- Covers two infrared sensors in the bumper of a floor robot, so that they see out but dust stays outside.
- Seat: the bumper's outer face, a near-cylinder about the robot's centre. Its radius is 174.7 at z 50 and 174.5 at z 68, with z from the floor.
- Openings to cover, both centred at z 59 and 8 high: one 12 wide at the nose, one 58° to the right that ends at about 60°.
- Room on the face: z 45 to 73, and 85° to each side of the nose. It may stand out by 1 mm.
- Must pass infrared light and look dark.
- Rubs along furniture at 0.3 m/s and is wiped with damp cloths.
- Yearly need: 60,000.

This is a long, thin strip of constant thickness, so a mould would be wasted on it. I stamp it with a die from infrared-clear PC film and curve it hot over a form, so that it does not try to spring off its adhesive.

The film is 0.8 mm thick, inside the 1 mm allowed. It runs from z 50 to 68, which leaves 5 mm to stick on above and below each opening.

It reaches 70° to each side of the nose, almost 10° past the side opening. Being symmetrical, it can be fitted either way up.

I curve it to one radius, 174.7 mm. The bumper's draft then leaves a gap that grows to 0.2 mm at the top edge, and the adhesive fills it.

The model, in OpenSCAD:

```openscad
// Bumper window. Infrared-clear film over the dock receiver and the wall sensor.

$fn = 360;

DRAFT = 0.6;
BUMPER_R = 175;
RIM_Z = 78;
BUMPER_Z = [21, RIM_Z];
WINDOW_Z = [50, 68];
WINDOW_ANGLE = 70;
WINDOW_T = 0.8;

function lean(height, draft = DRAFT) = abs(height) * tan(draft);

// A round wall between two radii, from z0 to z1; arc: from and to, in degrees.
module ring(inner, outer, z0, z1, arc) {
    rotate([0, 0, arc[0]])
        rotate_extrude(angle = arc[1] - arc[0])
            translate([inner, z0])
                square([outer - inner, z1 - z0]);
}

r = BUMPER_R - lean(WINDOW_Z[0] - BUMPER_Z[0]);

ring(r, r + WINDOW_T, WINDOW_Z[0], WINDOW_Z[1], [270 - WINDOW_ANGLE, 270 + WINDOW_ANGLE]);
```
